- Clamps a plastic hand lever to a steel axle on top of a hospital-bed actuator.
- Datum: the head's seat in the lever.
- Above the datum: a round recess, 15.5 mm across and 3.5 mm deep, which the head must not stand out of.
- Below: a clear hole of 8.4 mm, then an M8 thread in the axle from 12.2 to 20 mm.
- Load: someone lifting the lever's end with 150 N pries on the screw with about 900 N. Turning loads pass through a separate key.
- The axle's threaded hole leads into the sealed housing, so water must not pass along it.
- In reach of patients and visitors: it should not invite a common screwdriver.
- 20,000 a year.

The thread size is given, and a low, wide head is what cold heading makes best, so the screw is headed from C10C steel. The thread is rolled and the screw painted dark.

It is 20 mm long, which uses the whole 7.8 mm of thread in the axle and ends flush with it. The head is 14.5 mm across and 3.5 mm high, so it fills the recess and lies flush. It bears on about 110 mm² of plastic: 8 MPa at 900 N. The M8 core sees 25 MPa, so soft steel is enough.

The socket has three points and is 2.2 mm deep, which leaves 1.3 mm of head below it. No common driver matches it.

Thread lock keeps the screw from working loose as the lever swings, and seals the axle's hole.

The model, in OpenSCAD:

```openscad
// Lever screw. M8, with a three-pointed socket; origin under the head.

$fn = 96;

HEAD_D = 14.5;
HEAD_H = 3.5;
LEVER_SCREW_D = 8;
LEVER_SCREW_L = 20;
SOCKET_R = 5;
SOCKET_DEPTH = 2.2;
eps = 0.01;

function socket_corners() = [
    for (n = [0:2], p = [[SOCKET_R, 50 - 6], [SOCKET_R, 50 + 6], [1.7, 50 + 60]])
        p[0] * [cos(120 * n + p[1]), sin(120 * n + p[1])]
];

module screw() {
    d = LEVER_SCREW_D;
    tip = -LEVER_SCREW_L;
    rotate_extrude()
        polygon([
            [0, tip],
            [d / 2 - 0.8, tip],
            [d / 2, tip + 0.8],
            [d / 2, 0],
            [HEAD_D / 2, 0],
            [HEAD_D / 2, HEAD_H - 0.5],
            [HEAD_D / 2 - 0.5, HEAD_H],
            [0, HEAD_H],
        ]);
}

module socket() {
    translate([0, 0, HEAD_H - SOCKET_DEPTH])
        linear_extrude(height = SOCKET_DEPTH + eps)
            polygon(socket_corners());
}

difference() {
    screw();
    socket();
}
```
